The nosepiece of a racing quadcopter guards the camera and holds it at an angle set by hand, 20 to 45° up. Datum: craft's centre, x rearward, z = 0 on the upper deck's top.

- Deck: 2 mm thick, front edge at x = -29.9, 25.8 mm wide, notched 14.6 mm wide in the middle.
- Standoffs, 3.8 mm across, reach the deck's underside at (-27, ±10). M2 screws with 5 mm washers clamp down into them and must stay tight.
- Camera: 14 mm square, with an M2 thread in each side on the tilt axis at x = -33.7, z = -1.8. Its case runs from 4.5 mm behind that axis to 2 mm ahead. The lens is 12 mm across from 4 to 6.2 mm ahead, and 7.6 mm across from 7.6 to 8.9 mm ahead; its domed glass, 6.4 mm across, ends 9.5 mm ahead.

Expect nose-first crashes and vans at 60 °C. Spares must be cheap; we need 300 a year, without moulds.

I print it in PETG, which stands 60 °C, on its flat underside at z = -5.5. A hard crash may crack it; it is a spare that can be reprinted.

It is a hollow cone with walls of about 1.1 mm. It is thicker above the lens, up to about 3 mm, and in the cheeks beside the camera, about 4 mm, with seats for the side screws that leave 1.1 mm under the washers. At the rear a 2.3 mm fork slides over the deck. The lower ear is bored 4.1 mm round the standoffs. The upper ear is 1.5 mm thick and takes a brass sleeve at each screw, so the clamping force runs through metal and the plastic can't creep loose.

The camera's room is 14.4 mm wide. The side screws pull the cheeks in by 0.2 mm each, and friction holds the angle.

The lens opening is 11.3 mm wide and drawn out 0.8 mm downward, because the camera tilts further down than up from the opening's axis. At 20° the lens still clears the lower edge by about 0.4 mm.

The face alone wouldn't guard the glass. The lens ends 9.5 mm ahead of the tilt axis and the face lies 8.8 mm ahead, so the glass stands out 0.7 mm and would take a square hit first. Two bumpers, 6 mm wide, therefore reach 1.5 mm further out than the face and so 0.8 mm beyond the glass: a brow that rises upright from the roof, and a lip ahead of the chin. A twig or a stone can still reach the glass between them.

Close to the opening the bumpers would show in the picture, so they stand well off it. A line of sight that clears the opening's edge and meets the lip leans 52° from the lens's axis at 20°; for the brow it is 57° at 45°. A picture 100° high, tall for such a camera, reaches 50°.

The part in FreeCAD (millimetres):

```python
"""Nose. Here z = 0 lies 49.5 mm below the upper deck's top, so the brief's z = 0 is z = 49.5; x and y are the brief's."""

import math
import FreeCAD as App
import Part
from FreeCAD import Vector

M2_CLEAR = 2.2
HEAD_D = 3.8
SPACER_D, EAR_T, SPACER_GRIP = 3, 1.5, 0.02  # a brass sleeve in each printed ear carries the force of its frame screw
WASHER_D = 5
WASHER_T = 0.3
LEAD_IN = 0.3  # at the mouths of bores and forks
PLAY = 0.15  # a side, where a printed piece slips over another
PLATE_T, TOP_T = 2.5, 2
POST_X, POST_Y, LUG_R = 27, 10, 2.9
BODY_X, BODY_Y = POST_X + LUG_R, POST_Y + LUG_R
STANDOFF_D = 3.8
STANDOFF_L = 20
HOLDER_H = 25
DECK = HOLDER_H + PLATE_T
TOP_Z = DECK + STANDOFF_L
ROOF = TOP_Z + TOP_T
TILT, TILT_DOWN, TILT_UP = 35, 15, 10  # set by hand, from 20 to 45 degrees
PIVOT_X, PIVOT_Z = -33.7, 47.7
NOSE_Z, NOSE_REAR, NOSE_WALL = 44, -24.7, 1.1
NOSE_PLAN = [(-45.8, 0), (-44.8, 4.3), (-40.8, 7.9), (-34.6, 11.1), (-POST_X, BODY_Y)]
NOSE_FACE, NOSE_FACE_R, LENS_HOLE = 8.8, 6.9, 11.3  # the face lies this far ahead of the pivot
NOSE_CROWN, NOSE_SHOULDER, NOSE_FLANK = 60, (6.2, 58.2), (BODY_Y, 51)
NOSE_ROOM, NOSE_SEAT_Y, CAMERA_PLAY = 3.6, 8.3, 0.2  # the play is for each side; the side screws take it up
CAMERA_W = 14
LENS_D = 12
HOOD_D, HOOD_SHOULDER, HOOD_LIP = 14.5, 5.4, 7.9  # the lens tilts in this room
CHIN_X, CHIN_D, CHIN_H = -37.7, 9, 1  # blunts the edge where that room opens downward
BUMPER_OUT, BUMPER_W = 1.5, 6  # the bumpers' tips lie this far beyond the face, and so 0.8 beyond the glass
BROW_TOP, BROW_FOOT, LIP_TOP = 61.1, 57.4, 45.5  # well off the opening, to stay out of the picture at every tilt


def polar(radius, angle):
    """A point at radius along the given direction."""
    return radius * math.cos(math.radians(angle)), radius * math.sin(math.radians(angle))


def square(x, y):
    return [(-x, -y), (-x, y), (x, y), (x, -y)]


def mirrored(half):
    """The corners of one half, followed by their images across the first axis."""
    return [*half, *((a, -b) for a, b in reversed(half))]


def outline(corners):
    """A face through corners."""
    return Part.Face(Part.makePolygon([*corners, corners[0]]))


def arched(start, top, *corners):
    """A closed wire: an arc from start over top to the first corner, then straight lines."""
    arc = Part.Arc(start, top, corners[0]).toShape()
    return Part.Wire([arc, *Part.makePolygon([*corners, start]).Edges])


def slot(x, low, high, radius, z=0):
    """A face with round ends about (x, low) and (x, high)."""
    return Part.Face(Part.Wire([
        Part.Arc(Vector(x + radius, high, z), Vector(x, high + radius, z), Vector(x - radius, high, z)).toShape(),
        Part.LineSegment(Vector(x - radius, high, z), Vector(x - radius, low, z)).toShape(),
        Part.Arc(Vector(x - radius, low, z), Vector(x, low - radius, z), Vector(x + radius, low, z)).toShape(),
        Part.LineSegment(Vector(x + radius, low, z), Vector(x + radius, high, z)).toShape(),
    ]))


def lens_plane(tilt):
    """The frame at the pivot with z along the lens and x to the right."""
    x = Vector(0, -1, 0)
    z = Vector(-math.cos(math.radians(tilt)), 0, math.sin(math.radians(tilt)))
    return App.Placement(Vector(PIVOT_X, 0, PIVOT_Z), App.Rotation(x, z.cross(x), z, "ZXY"))


POSTS = square(POST_X, POST_Y)
LENS_WAY = (-math.cos(math.radians(TILT)), 0, math.sin(math.radians(TILT)))
CAMERA_PLANE = lens_plane(TILT)
MID_TILT_PLANE = lens_plane(TILT + (TILT_UP - TILT_DOWN) / 2)


def nose_cone(wall):
    """The cone from the lens face back to the arch over the top plate, made smaller by wall."""
    r = NOSE_FACE_R - wall
    face = [polar(r, 160), (0, r), polar(r, 20), (13 - wall, -13), (wall - 13, -13)]
    y, z = NOSE_SHOULDER[0] - wall / 2, NOSE_SHOULDER[1] - wall
    flank, foot = (NOSE_FLANK[0] - wall * 1.5, NOSE_FLANK[1]), (2 * BODY_Y - wall, NOSE_Z - 3)
    arch = [(-y, z), (0, NOSE_CROWN - wall), (y, z), flank, foot, (-foot[0], foot[1]), (-flank[0], flank[1])]
    return Part.makeLoft([
        arched(*(CAMERA_PLANE.multVec(Vector(u, v, NOSE_FACE)) for u, v in face)),
        arched(*(Vector(NOSE_REAR + wall, u, v) for u, v in arch)),
    ], True, True)


def nose_plan(wall):
    points = [(x + wall * (1 - k / 4), y - wall * min(k, 2) / 2) for k, (x, y) in enumerate(NOSE_PLAN)]
    side = points[-1][1]
    z = NOSE_Z - wall
    spline = Part.BSplineCurve()
    spline.interpolate([Vector(x, y, z) for x, y in [*((x, -y) for x, y in points[:0:-1]), *points]])
    left, right = Vector(-POST_X, side, z), Vector(-POST_X, -side, z)
    if wall:
        rear = Part.makePolygon([left, Vector(0, side, z), Vector(0, -side, z), right]).Edges
    else:
        d = polar(LUG_R, 45)[0]
        rear_left, rear_right = Vector(LUG_R - POST_X, POST_Y, z), Vector(LUG_R - POST_X, -POST_Y, z)
        rear = [
            Part.Arc(left, Vector(d - POST_X, POST_Y + d, z), rear_left).toShape(),
            Part.LineSegment(rear_left, rear_right).toShape(),
            Part.Arc(rear_right, Vector(d - POST_X, -POST_Y - d, z), right).toShape(),
        ]
    plan = Part.Face(Part.Wire([spline.toShape(), *rear]))
    return plan.extrude(Vector(0, 0, NOSE_CROWN - NOSE_Z + 2 * NOSE_WALL))


ear_top, half = ROOF + EAR_T, CAMERA_W / 2 + CAMERA_PLAY

room_box = Part.makeBox(2 * half, 4 * CAMERA_W, 3 * CAMERA_W, Vector(-half, -2 * CAMERA_W, NOSE_ROOM - 3 * CAMERA_W))
room = nose_cone(NOSE_WALL).common(nose_plan(NOSE_WALL)).common(room_box.transformed(MID_TILT_PLANE.toMatrix()))

# the ears reach past the arch
ears = Part.makeBox(LUG_R, 3 * BODY_Y, ear_top - NOSE_Z, Vector(NOSE_REAR - 1, -1.5 * BODY_Y, NOSE_Z))
nose = nose_cone(0).fuse(ears).removeSplitter().common(nose_plan(0))

brow, lip = (PIVOT_X + (NOSE_FACE + BUMPER_OUT - (z - PIVOT_Z) * LENS_WAY[2]) / LENS_WAY[0] for z in (BROW_TOP, LIP_TOP))  # the front ends of the two bumpers
for corners in (
    [(brow, BROW_FOOT), (brow, BROW_TOP), (brow + 1.2, BROW_TOP), (brow + 4.8, BROW_FOOT)],
    [(lip, NOSE_Z), (lip, LIP_TOP), (NOSE_PLAN[1][0], LIP_TOP), (NOSE_PLAN[1][0], NOSE_Z)],
):
    bumper = outline([Vector(x, -BUMPER_W / 2, z) for x, z in corners]).extrude(Vector(0, BUMPER_W, 0))
    nose = nose.fuse(bumper).removeSplitter()

cuts = [room]
cuts.append(Part.makeBox(2 * LUG_R, 2 * half, ear_top - NOSE_Z, Vector(NOSE_REAR - 2, -half, NOSE_Z)))

hood = [(0, 0), (HOOD_D / 2 - 1.5, 0), (HOOD_D / 2, NOSE_ROOM - 0.5), (HOOD_D / 2, HOOD_SHOULDER), (LENS_D / 2 - 1, HOOD_LIP), (0, HOOD_LIP)]
hood_room = outline([Vector(x, 0, z) for x, z in hood]).revolve(Vector(0, 0, 0), Vector(0, 0, 1), 360)
cuts.append(hood_room.transformed(MID_TILT_PLANE.toMatrix()))
cuts.append(Part.makeCylinder(CHIN_D / 2, CHIN_H, Vector(CHIN_X, 0, NOSE_Z)))

drop = NOSE_FACE * math.sin(math.radians(TILT_DOWN - TILT_UP))  # the hole reaches lower, as the lens tilts further down than up
lens_hole = slot(0, -drop, 0, LENS_HOLE / 2).extrude(Vector(0, 0, NOSE_FACE + 1))
cuts.append(lens_hole.transformed(CAMERA_PLANE.toMatrix()))

lead_in = [(half, NOSE_Z + 2 * LEAD_IN), (half + 2 * LEAD_IN, NOSE_Z - LEAD_IN)]  # the camera comes in from below
lead_in += [(-y, z) for y, z in reversed(lead_in)]
reach = BODY_X + PIVOT_X
cuts.append(outline([Vector(PIVOT_X + reach, y, z) for y, z in lead_in]).extrude(Vector(-2 * reach, 0, 0)))

mouth, gap = LUG_R - POST_X, TOP_T / 2 + PLAY  # the top plate slides into this fork, and the upper ear is screwed down on it
fork = [(-BODY_X - 2 * PLAY, gap), (mouth - LEAD_IN, gap), (mouth + LEAD_IN, gap + 2 * LEAD_IN)]
cuts.append(outline([Vector(x, -2 * BODY_Y, ROOF - gap + z) for x, z in mirrored(fork)]).extrude(Vector(0, 4 * BODY_Y, 0)))

for x, y in POSTS[:2]:
    cuts.append(Part.makeCylinder(WASHER_D / 2 + PLAY, 2 * WASHER_T, Vector(x, y, ear_top)))
    cuts.append(Part.makeCylinder((SPACER_D - SPACER_GRIP) / 2, TOP_T, Vector(x, y, ear_top - TOP_T)))
    cuts.append(Part.makeCone(WASHER_D / 2 + PLAY, HEAD_D / 2, 1, Vector(x, y, ear_top + 2 * WASHER_T)))
    # the washer's seat opens into the camera's room
    cuts.append(Part.makeBox(WASHER_D / 2, WASHER_D + 2, 4 * WASHER_T, Vector(x - WASHER_D / 4, y - WASHER_D / 2 - 1, ear_top)))

# scoops for the screw heads, open to the sides
scoop_r = (WASHER_D + 0.4) / 2
for side in (-1, 1):
    y = side * (POST_Y - HEAD_D / 2 - PLAY + BODY_Y / 2)
    scoop = slot(-POST_X, y - BODY_Y / 2 + scoop_r, y + BODY_Y / 2 - scoop_r, scoop_r, ear_top)
    cuts.append(scoop.extrude(Vector(0, 0, NOSE_CROWN - ear_top)))

for x, y in POSTS[:2]:
    cuts.append(Part.makeCylinder(STANDOFF_D / 2 + PLAY, TOP_Z - NOSE_Z, Vector(x, y, NOSE_Z)))

for side in (-1, 1):
    seat = Vector(PIVOT_X, side * NOSE_SEAT_Y, PIVOT_Z)
    cuts.append(Part.makeCylinder(WASHER_D / 2 + PLAY, BODY_Y, seat, Vector(0, side, 0)))
    cuts.append(Part.makeCylinder(M2_CLEAR / 2, NOSE_SEAT_Y, seat, Vector(0, -side, 0)))

for tool in cuts:
    nose = nose.cut(tool)

result = nose.removeSplitter()
Part.show(result)
```
